A controller board rides on a metal plate beside the knee of a powered orthosis. This open box protects it; a separate lid closes the top, and four posts under the lid reach down to the board and press on it round its holes. Positions count from the board's centre, heights from the plate.

- The plate has M3 threads at (±18, ±23) mm.
- The board is 45 x 55 x 1.6 mm, with 3.2 mm holes at the same places. Its soldered leads stand 2 mm out below.
- The tallest plug rises 16.5 mm above the board. Cable glands in the lid reach 5 mm below the box's rim, and the wires between plug and gland need 8 mm to bend.
- Four cables, 3 to 4 mm thick and already fitted with plugs, enter through the upper side, in a rubber grip 32 mm wide and 5 mm thick that stands 20 mm below the rim. The grip is glued into the wall, which keeps it there when a cable is pulled.
- Indoors, with knocks from furniture.
- Three boxes a year.

The depth comes from a stack. The board's top is 7 mm up, the plug adds 16.5, the wires need 8 and the glands take 5, which makes 36.5. I make the box 37 mm deep, and 8.5 mm is left for the wires.

It is sintered from PA12: tough against knocks, insulating, and free of tooling at this volume. The walls and floor are 2.5 mm. Outside it measures 52 x 62 mm, so the board has 1 mm all round.

Four 7 mm posts lift the board 2.9 mm off the floor, clear of its leads. Their 3.4 mm holes run right through, so long M3 screws can clamp lid, board and box to the plate together, and no insert is needed.

The cables come with their plugs on, which won't pass a round hole. So the upper wall has a window, 32 x 20 mm, open at the rim. Grip and cables drop in from above.

CAD program (CadQuery, mm):

```python
"""Junction box."""

import cadquery as cq

CLEAR = {3: 3.4, 4: 4.5, 5: 5.5, 6: 6.6}    # ISO 273 medium
BOX = (52, 62, 37)
BOX_WALL = 2.5
BOX_SCREWS = [(x, y) for x in (-18, 18) for y in (-23, 23)]
BOARD_Z = 5.4
POST_D = 7
GRIP = (32, 5, 20)

GRIP_Y = (BOX[1] - BOX_WALL) / 2

cavity = (
    cq.Workplane("XY", origin=(0, 0, BOX_WALL))
    .rect(BOX[0] - 2 * BOX_WALL, BOX[1] - 2 * BOX_WALL)
    .extrude(BOX[2])
    .edges("|Z")
    .fillet(3)
)
posts = cq.Workplane("XY").pushPoints(BOX_SCREWS).circle(POST_D / 2).extrude(BOARD_Z)
holes = cq.Workplane("XY").pushPoints(BOX_SCREWS).circle(CLEAR[3] / 2).extrude(BOARD_Z)
# window for the cable grip
window = cq.Workplane("XY", origin=(0, GRIP_Y, BOX[2])).rect(*GRIP[:2]).extrude(-GRIP[2])

box = (
    cq.Workplane("XY")
    .rect(*BOX[:2])
    .extrude(BOX[2])
    .edges("|Z")
    .fillet(5)
    .cut(cavity)
    .union(posts)
    .cut(holes)
    .cut(window)
)

result = box
```
